A winch holds its load with two lined cones that squeeze toward each other into a seat inside the drum. Design that seat, one per winch, 10,000 a year. The drum's bore is 48.5 mm there and ends in a step 0.44 high. Each lining is a cone with 30 degrees between its side and the axis, 10 long, from 44.5 across at the outer end to 33 at the nose. Between the noses there must be 18 mm for a torsion spring 23.2 across. The cones bring up to 7.8 N m, and lowering the full load makes 37.8 kJ of heat per metre, which has to get away into the drum. The linings run dry and wear.

Heat decides this part. It weighs about 0.26 kg, so on its own it would warm by some 300 K for each metre lowered. I therefore press it into the drum, with 0.06 of interference over its whole length. That gives about 58 cm2 of tight contact for the heat to cross, and it holds the small torque as well. The two cones push against each other, so little thrust is left to shift it.

The length is two linings and the spring's room: 10 + 18 + 10 = 38. The conical seats start at 44.5 and run down to the 31 mm bore. They are 11.7 deep, so a lining can move in by 1.7 as it wears before its nose runs off the cone. The bore clears the spring by about 4 all round.

It is C45, turned from bar. The 0.4 chamfers lead it into the drum and are just smaller than the step, which stops it.

The part in CadQuery (millimetres):

```python
"""Brake block."""

import math
import cadquery as cq

NOSE_D = 28
CONE_L = 10
CONE_ANGLE = 30
PAD_T = 2.5
BLOCK_SEAT = 48.5
BLOCK_PRESS = 0.06
BLOCK_L = 38
BLOCK_BORE = 31
CONE_SLOPE = 2 * math.tan(math.radians(CONE_ANGLE))
DISC_D = NOSE_D + CONE_SLOPE * CONE_L
PAD_D = DISC_D + 2 * PAD_T
SEAT_L = (PAD_D - BLOCK_BORE) / CONE_SLOPE

bore = (
    cq.Workplane("XZ")
    .polyline([
        (0, 0),
        (PAD_D / 2, 0),
        (BLOCK_BORE / 2, SEAT_L),
        (BLOCK_BORE / 2, BLOCK_L - SEAT_L),
        (PAD_D / 2, BLOCK_L),
        (0, BLOCK_L),
    ])
    .close()
    .revolve(360, (0, 0), (0, 1))
)

block = (
    cq.Workplane("XY")
    .circle((BLOCK_SEAT + BLOCK_PRESS) / 2)
    .extrude(BLOCK_L)
    .edges("%CIRCLE")
    .chamfer(0.4)
    .cut(bore)
)

result = block
```
